- Holds a sprayer's distribution block and strainer under two deck rails, and steadies a return pipe.
- Datum: midway between the rails, on their undersides, in the plane of the block's mounting face. x across, y toward the block, z up.
- Rails: centrelines x ±147.5, 45 wide, M8 slots underneath.
- Block: 160 wide; axis at z −107; from 20 below the axis to 40 above. M6 through-holes at x ±52, 30 above the axis.
- Fittings in the mounting face, on the axis: 24 mm hexagon at x 0, 13 mm hexagon at x −40. Both hexagons start 2 mm off the face.
- Strainer: hangs from two M6 threads at x 182, y −94 and −66.
- Return pipe: upright, 20 diameter, at x 210, y 20. It must not swing; about 50 N sideways.
- Pushing on a hose loads the block with 100 N along y.
- Wet; 20 a year.

One folded sheet can do all three jobs: a flat plate under the rails, a flange down to the block, and an ear for the pipe. I cut it by laser from 3.04 mm 5052 aluminium, which folds well and resists the wet.

The flange is as wide as the block, 160 mm. A 100 N push at 107 mm gives 10.7 N m at the fold, or 43 MPa over a modulus of 246 mm³. It ends 6 mm below the block.

- The hexagons sit partly inside the sheet's thickness, so their holes are 32 and 18 mm and clear the corners.
- The plate's wide part stops 10 mm short of the flange's face, so only the flange's own width is folded.
- The ear has a closed 20.5 mm hole. The pipe is pushed through from above before its upper fitting goes on, and then can't swing either way.
- Two 9 mm holes take the rail screws.

The model, in CadQuery:

```python
"""Valve carrier. Hangs under the deck rails, with the manifold (the distribution block) on its flange. Its top is at z = 0; y = 280 here is the brief's y 0."""

import cadquery as cq

SHEET = 3.04
BEND_R = 4
BEND_OUT = BEND_R + SHEET
CLEAR = {3: 3.4, 4: 4.5, 5: 5.5, 6: 6.6, 8: 9, 12: 13.5}
PROFILE = 45
HALF = PROFILE / 2
FRAME_W = 340
POST_X = FRAME_W / 2 - HALF
DECK_H = 320
DECK_TOP_H = DECK_H + 2 * PROFILE
DECK_RAIL_H = DECK_TOP_H - PROFILE
DECK_W = 336
LINE_Y, LINE_H = 300, 258
MANIFOLD_L = 160
MANIFOLD_W = 40
VALVE_X = 40  # the 13 mm hexagon sits at -VALVE_X
MANIFOLD_BOLTS = [(-52, 30), (52, 30)]
CARRIER_START, CARRIER_SCREW_Y, CARRIER_RIGHT = 172, 235, 196
STRAINER_X = 172
STRAINER_Y = 200
STRAINER_BOLTS = [(10, -14), (10, 14)]
REGULATOR_X = 210
STAY_W, STAY_END, STAY_HOLE = 50, 16, 20.5

CORNER_R = 3
CARRIER_END = LINE_Y - MANIFOLD_W / 2
CARRIER_DROP = DECK_RAIL_H - LINE_H  # to the manifold's axis
CARRIER_LOW = CARRIER_DROP + MANIFOLD_W / 2 + 6
CARRIER_HOLES = [(0, 0, 32), (-VALVE_X, 0, 18), *[(x, z, CLEAR[6]) for x, z in MANIFOLD_BOLTS]]


def carrier_top():
    """Its ear on the right stays the return pipe, so that the regulator that the pipe stands on can't turn on its thread."""
    flat_end = CARRIER_END - BEND_OUT - SHEET
    ear_l = LINE_Y + STAY_END - CARRIER_SCREW_Y
    ear = (
        cq.Workplane("XY")
        .box(STAY_W, ear_l, SHEET, centered=False)
        .edges("|Z")
        .fillet(CORNER_R)
        .translate((REGULATOR_X + STAY_END - STAY_W, CARRIER_SCREW_Y, -SHEET))
    )
    return (
        cq.Workplane("XY")
        .box(CARRIER_RIGHT + DECK_W / 2, flat_end - CARRIER_START, SHEET, centered=False)
        .edges("|Z")
        .fillet(CORNER_R)
        .translate((-DECK_W / 2, CARRIER_START, -SHEET))
        .union(ear)
        .faces(">Z")
        .workplane(origin=(0, 0, 0))
        .pushPoints([(REGULATOR_X, LINE_Y)])
        .hole(STAY_HOLE)
        .pushPoints([(-POST_X, CARRIER_SCREW_Y), (POST_X, CARRIER_SCREW_Y)])
        .hole(CLEAR[8])
        .pushPoints([(STRAINER_X + x, STRAINER_Y + y) for x, y in STRAINER_BOLTS])
        .hole(CLEAR[6])
    )


part = (
    cq.Workplane("YZ")
    .moveTo(CARRIER_START, 0)
    .lineTo(CARRIER_END - BEND_OUT, 0)
    .tangentArcPoint((CARRIER_END, -BEND_OUT), relative=False)
    .lineTo(CARRIER_END, -CARRIER_LOW)
    .lineTo(CARRIER_END - SHEET, -CARRIER_LOW)
    .lineTo(CARRIER_END - SHEET, -BEND_OUT)
    .tangentArcPoint((CARRIER_END - BEND_OUT, -SHEET), relative=False)
    .lineTo(CARRIER_START, -SHEET)
    .close()
    .extrude(MANIFOLD_L / 2, both=True)
    .union(carrier_top())
)

flange = cq.Workplane("XZ", origin=(0, CARRIER_END, -CARRIER_DROP))
for x, z, d in CARRIER_HOLES:
    part = part.cut(flange.moveTo(x, z).circle(d / 2).extrude(SHEET))

result = part
```
